Owners empty a robot's dust bin through its top. This lid closes dust room and filter. Origin: hinge axis at the left wall's outer face; x right, y forward, z up.

- Hinge: 1.5 mm pins, left one ending at x = 8, right one starting at x = 108. The right pin may sit 0.3 mm high until its holder is welded.
- Seat at z = 0, bin top at z = 2. The recess starts at x = 1.25 and ends behind at radius 163.75 about (72, 72.8); a fixed top starts at x = 112.
- Left wall: 2.5 mm thick, with windows from y = -66.8 to -53.2, at z = -27.6 to -13.8 and z = -10 to 2.
- Front wall: inner face at y = 2.3. Its top edge, bevelled back to y = 3.9, stops the open lid.
- Filter: top at z = -3, x 5 to 28, y -49 to -3; keep it down. Its lifting tab rises to z = -0.4, at x 21.6 to 26.7, y -37.2 to -15.2.
- Nothing above z = 2.3.
- Opens 125° by one fingertip, under 15 N, thousands of times. Suction pulls it down.
- Two per robot: 600,000 yearly.

Plate, hinge and latch can be one moulding if the material bends often without tiring, so I use polycarbonate.

The plate is 2 mm thick, flush with the bin's top, with 0.25 mm of gap to the recess. It rests on the seat, so suction closes it tighter. A 4 mm barrel along the front edge takes the pins. Its left bore is 1.7 mm; the right one is 2.1 mm, for the pin that moves during welding.

The latch is a tongue, 15.6 mm wide below a short neck and 1.7 mm thick at its root, tapering to 1.1 mm at its end, that hangs inside the left wall and also covers both windows. Its barb catches 1.2 mm under the lower window's upper edge, 14 mm down. Snapping it shut would strain a root of full width by at most 3 x 1.7 x 1.2 / (2 x 14²) = 1.6%, and strains the 13 mm neck by at most 1.56% x 15.6 / 13 = 1.9%. Polycarbonate stands about 2.4% repeatedly, but only if the root is rounded. A fingertip in the middle of the lower window needs about 10 N to release it.

Polycarbonate is notch-sensitive: with sharp corners between root and plate, the tongue would be likely to crack there within thousands of openings. Both corners therefore have a radius of 0.8 mm, and the tongue's top 1.5 mm narrows to 13 mm, so that the outer radius lies in the upper window and clears the seat beside it by 0.3 mm. The two inner corners where the tongue widens again have a radius of 0.7 mm, or it might crack there instead. Beside this neck the upper window keeps a slit 0.3 mm wide on either side.

A lip reaches into the upper window for lifting. A rib under the plate ends at z = -3 and keeps the filter down.

The model, in CadQuery:

```python
"""Bin lid, drawn in its place in the robot: the brief's origin lies at (-72, -72.8, 72) here, with the same directions."""

import math
import cadquery as cq

WALL = 2
BIN_WALL = 2.5
DRAFT = 0.6
BODY_R = 165
BIN_X = (-72, 96)
BIN_TOP = 74
DIVIDER_X = 40
LID_HINGE = (-72.8, 72)
LID_LATCH = (-132.8, 58)
LID_PIN = (1.5, 8)
FINGER = 13.6
REBATE = 1.25
WELD_RIDGE = 0.3


def polar(r, angle, about=(0, 0)):
    return about[0] + r * math.cos(math.radians(angle)), about[1] + r * math.sin(math.radians(angle))


def block(u0, v0, u1, v1, start, end):
    """An upright block between two corners (x, y), from start up to end."""
    return cq.Workplane("XY", origin=(u0, v0, start)).box(u1 - u0, v1 - v0, end - start, centered=False)


FILTER = (-67.35, -44.35, -122, -76, 17, 69)  # it lifts out behind the lid's hinge


def lid_plate(under):
    """Behind its hinge the lid lies in a rebate of the walls and on the divider, where the suction holds it down."""
    inset = REBATE + 0.25
    return (
        cq.Workplane("XY", origin=(0, 0, under))
        .circle(BODY_R - inset)
        .extrude(BIN_TOP - under)
        .intersect(block(BIN_X[0] + inset, -170, DIVIDER_X - 0.25, LID_HINGE[0] - 4, under, BIN_TOP))
    )


def make_bin_lid():
    """Over dust room and filter."""
    y, x0, x1 = LID_HINGE[0], BIN_X[0] + BIN_WALL + 0.2, DIVIDER_X - 0.25
    (at, barb), under = LID_LATCH, BIN_TOP - WALL
    inner, neck, root_r, side_r = x0 + 1.7, 6.5, 0.8, 0.7  # the tongue's inner face, half its neck's width, and the neck's radii
    middle, foot = under - root_r, under - root_r - side_r

    lid = (
        lid_plate(under)
        .union(block(x0, y - 5, x1, y, under, BIN_TOP))
        .union(block(BIN_X[0] - 0.1, at - FINGER / 2 + 0.4, x0, at + FINGER / 2 - 0.4, under, BIN_TOP))
    )

    hinge_start = cq.Workplane("YZ", origin=(x0, 0, 0)).moveTo(*LID_HINGE)
    hinge_end = cq.Workplane("YZ", origin=(x1, 0, 0)).moveTo(*LID_HINGE)
    lid = lid.union(hinge_start.circle(WALL).extrude(x1 - x0))
    lid = lid.cut(
        cq.Workplane("YZ", origin=(x0, 0, 0)).moveTo(*LID_HINGE).circle((LID_PIN[0] + 0.2) / 2).extrude(5.8)
    )
    lid = lid.cut(hinge_end.circle(LID_PIN[0] / 2 + WELD_RIDGE).extrude(-4.3))  # this pin sinks with the top as it is welded

    lid = lid.union(block(FILTER[0] + 11, FILTER[2] + 4, FILTER[0] + 12.6, FILTER[3] - 4, FILTER[5], under))

    # the tongue's neck is rounded into the plate, inside the upper window, and then into the tongue's full width
    root = (
        cq.Workplane("XZ", origin=(0, at, 0))
        .moveTo(x0 - root_r, under)
        .threePointArc(polar(root_r, 45, (x0 - root_r, middle)), (x0, middle))
        .lineTo(inner, middle)
        .threePointArc(polar(root_r, 135, (inner + root_r, middle)), (inner + root_r, under))
        .close()
        .extrude(neck, both=True)
    )
    shoulders = (
        cq.Workplane("YZ", origin=(x0, 0, 0))
        .moveTo(at - neck, middle)
        .lineTo(at + neck, middle)
        .threePointArc(polar(side_r, 225, (at + neck + side_r, middle)), (at + neck + side_r, foot))
        .lineTo(at - neck - side_r, foot)
        .threePointArc(polar(side_r, 315, (at - neck - side_r, middle)), (at - neck, middle))
        .close()
        .extrude(inner - x0)
    )
    # it also covers both windows
    tongue = (
        cq.Workplane("YX", origin=((x0 + inner) / 2, at, foot))
        .rect(FINGER + 2, inner - x0)
        .extrude(foot - (barb - FINGER - 0.6), taper=DRAFT)
    )
    catch = (
        cq.Workplane("XZ", origin=(0, at, 0))
        .polyline([(x0 + 0.5, barb), (x0 - 1.2, barb), (x0 - 1.2, barb - 7), (x0 + 0.5, barb - 12)])
        .close()
        .extrude(5, both=True)
    )
    lid = lid.union(root).union(shoulders).union(tongue).union(catch)

    grip = cq.Workplane("XY", origin=(-15, -148, BIN_TOP)).slot2D(28, 8).extrude(-0.8)
    return lid.cut(grip)


result = make_bin_lid()
```
